This is the lower half of a clip-on water tank that carries a mop pad under a round robot's rear. From the robot's centre on the floor, y forward: it may fill radius 174.7 behind y −37, up to z 21, but only z 10 ahead of y −47. A 1.8 mm top is welded on. Rails at x ±58 to ±64 reach down to z 16.3 and back to y −80. Two latches sit on 2.5 mm pins at (±139, −82.5) and (±145, −82.5). Centred on z 11.5, their 23 × 10.6 mm buttons show in the rim 21.6 degrees behind the cross axis, and their fingers pass forward at x ±162. Two slit valves need 6 mm holes in a 1.8 mm wall. The 3.5 mm pad presses 0.5 mm into the floor and clings to 80 × 16 × 0.8 mm tapes. Hold 200 ml; skids at z 8 lead sills onto it. 300,000 a year.

The pad's thickness sets the floor at z 3. With 1.8 mm walls and the rim at z 18.7, the welded top ends at 20.5, just under the robot.

Latches and rails need dry space, so a bulkhead at y −87 shuts them off. Behind it, 175 cm² × 1.39 cm gives 243 ml, less a little for four baffles against slosh. The rim is notched for the buttons, and the front wall for the rails and fingers.

It is moulded in ABS, which welds well to a top of the same plastic, and parted at the rim. In front, the parting line drops to the ramp's tip, and beside the ramp to the floor's edge, because the upper half of the mould has to shape the front wall's outer face.

In front, a ramp starts at z 8.4, just above the skids, and falls to the floor at 28 degrees, so a sill slides under instead of hitting the wall. A 1.5 mm skid guards the rear edge.

Five recesses, 0.5 mm deep, place the self-adhesive tapes with 0.5 mm of play all round, and leave 1.3 mm of floor. The valves' flanges are sunk 0.6 mm, flush under the pad.

The part in CadQuery (millimetres):

```python
"""Tank base."""

from math import cos, radians, sin
import cadquery as cq

SIDES = (1, -1)  # right, left
WALL, THIN, RIB = 2.0, 1.8, 1.6
DRAFT = 0.6
PIN_SEAT = 2.46


def polar(radius, angle, about=(0, 0)):
    return about[0] + radius * cos(radians(angle)), about[1] + radius * sin(radians(angle))


def both(points):
    return [(s * x, y) for x, y in points for s in SIDES]


TANK_R = 174.2
TANK_Y = -48
TANK_FLOOR = 3
TANK_RIM = 18.7
WATER_Y = -87
RAIL_X = 60
RAIL_LIP = 18.3
RAIL_FLARE = 3
TANK_RAMP, TANK_RAMP_X, TANK_SKID = (TANK_Y + 10.5, 8.4), 156, (163, 8)  # the ramp's tip; the skid's inner radius and half angle
HOOK_TAPE, HOOK_SEAT = (80, 16, 0.8), 0.5
HOOK_TAPES = ((0, -61, 0), (105, -61, 0), (-105, -61, 0), (72, -132, 29), (-72, -132, -29))  # x, y, turn
DRIPS = ((50, -125), (-50, -105))
VALVE_HOLE, VALVE_FLANGE = 6, (8, 0.6)
LATCH_Z, LATCH_HEIGHT, LATCH_FINGER, LATCH_KEY = 11.5, 11, 6, (-21.6, 23)  # the key: angle, length
LATCH_X = 162
LATCH_PINS = ((145, -82.5), (139, -82.5))


def level(z):
    return cq.Workplane("XY", origin=(0, 0, z))


def lathe(profile):
    """A profile in (radius, z), revolved."""
    return profile.close().revolve(360, (0, 0, 0), (0, 1, 0))


def tank_tray(inset):
    r, floor = TANK_R - inset, TANK_FLOOR + inset
    bowl = lathe(
        cq.Workplane("XZ")
        .moveTo(0, floor)
        .lineTo(TANK_R - 3.4, floor)
        .threePointArc(polar(3 - inset, -45, (TANK_R - 3.4, TANK_FLOOR + 3)), (r - 0.4, TANK_FLOOR + 3))
        .lineTo(r, TANK_RIM)
        .lineTo(0, TANK_RIM)
    )
    # The front wall is drafted from the rim inside, and from the bottom outside
    front = TANK_Y - inset if inset else TANK_Y + 0.2
    start, height = (TANK_RIM, -TANK_RIM) if inset else (0, TANK_RIM)
    plan = level(start).center(0, (front - 180) / 2).rect(360, front + 180).extrude(height, taper=DRAFT)
    return bowl.intersect(plan)


def latch_key():
    """Where a latch button shows in the rim, drawn through the rim at +x."""
    half, r = LATCH_KEY[1] / 2 + 0.8, LATCH_HEIGHT / 2 + 0.3
    flat = half - r
    return (
        cq.Workplane("YZ", origin=(TANK_R - 5, 0, 0))
        .moveTo(-half - 0.1, TANK_RIM)
        .lineTo(-half, LATCH_Z)
        .threePointArc(polar(r, 225, (-flat, LATCH_Z)), (-flat, LATCH_Z - r))
        .lineTo(flat, LATCH_Z - r)
        .threePointArc(polar(r, -45, (flat, LATCH_Z)), (half, LATCH_Z))
        .lineTo(half + 0.1, TANK_RIM)
        .close()
        .extrude(8)
    )


floor = TANK_FLOOR + THIN
part = tank_tray(0).cut(tank_tray(THIN))

# A ramp in front rides up thresholds, and a skid guards the rear edge
y, z = TANK_RAMP
ramp = [(TANK_Y - 1, TANK_FLOOR), (TANK_Y + 0.2, TANK_FLOOR), (y, z), (y, z + 1), (y - 1.7, z + 1), (TANK_Y - 1, floor - 0.4)]
part = part.union(cq.Workplane("YZ").polyline(ramp).close().extrude(TANK_RAMP_X, both=True))

drop = TANK_FLOOR / 2
ring = lathe(
    cq.Workplane("XZ").polyline(
        [
            (TANK_SKID[0], TANK_FLOOR),
            (TANK_R - 3.6, TANK_FLOOR),
            (TANK_R - 3.6 - drop, TANK_FLOOR - drop),
            (TANK_SKID[0] + drop, TANK_FLOOR - drop),
        ]
    )
)
wedge = (
    level(TANK_FLOOR)
    .polyline([(0, 0), polar(200, 270 - TANK_SKID[1]), polar(200, 270 + TANK_SKID[1])])
    .close()
    .extrude(-drop, taper=45)
)
part = part.union(ring.intersect(wedge))

# Bulkhead, baffles, latch pins, and seats of the drip valves and hook tapes
bulkhead = level(floor).center(0, WATER_Y - RIB / 2).rect(298, RIB).extrude(TANK_RIM - floor, taper=DRAFT)  # its ends lie inside the wall
baffles = (
    level(floor)
    .pushPoints([(x, WATER_Y - 30) for x in (-100, -22, 22, 100)])
    .rect(1.4, 36)
    .extrude(TANK_RIM - floor, taper=DRAFT)
)
pins = level(floor).pushPoints(both(LATCH_PINS)).circle(4.4 / 2).extrude(LATCH_Z - LATCH_HEIGHT / 2 - floor)
part = part.union(bulkhead).union(baffles).union(pins)

part = part.cut(level(TANK_FLOOR + 0.9).pushPoints(both(LATCH_PINS)).circle(PIN_SEAT / 2).extrude(TANK_RIM - TANK_FLOOR - 0.9))
part = part.cut(level(TANK_FLOOR).pushPoints(DRIPS).circle(VALVE_HOLE / 2).extrude(THIN))
part = part.cut(level(TANK_FLOOR).pushPoints(DRIPS).circle((VALVE_FLANGE[0] + 0.1) / 2).extrude(VALVE_FLANGE[1]))

tape = level(0).rect(HOOK_TAPE[0] + 1, HOOK_TAPE[1] + 1).extrude(HOOK_SEAT).edges("|Z").fillet(1)
for x, y, turn in HOOK_TAPES:
    part = part.cut(tape.rotate((0, 0, 0), (0, 0, 1), turn).translate((x, y, TANK_FLOOR)))

# Where the latch buttons show in the rim, and where their fingers pass the front wall
for angle in (LATCH_KEY[0], 180 - LATCH_KEY[0]):
    part = part.cut(latch_key().rotate((0, 0, 0), (0, 0, 1), angle))
fingers = (
    level(TANK_RIM)
    .pushPoints(both([(LATCH_X - 1.5, TANK_Y - 1)]))
    .rect(5, 4)
    .extrude(LATCH_Z - LATCH_FINGER / 2 - 0.3 - TANK_RIM, taper=DRAFT)
)
part = part.cut(fingers)

rail_in, rail_out = RAIL_X - THIN - RAIL_FLARE - 1, RAIL_X + RAIL_FLARE + 5
rails = (
    level(TANK_RIM)
    .pushPoints(both([((rail_in + rail_out) / 2, TANK_Y - 1)]))
    .rect(rail_out - rail_in, 4)
    .extrude(RAIL_LIP - WALL - 1 - TANK_RIM, taper=DRAFT)
)
part = part.cut(rails)

result = part
```
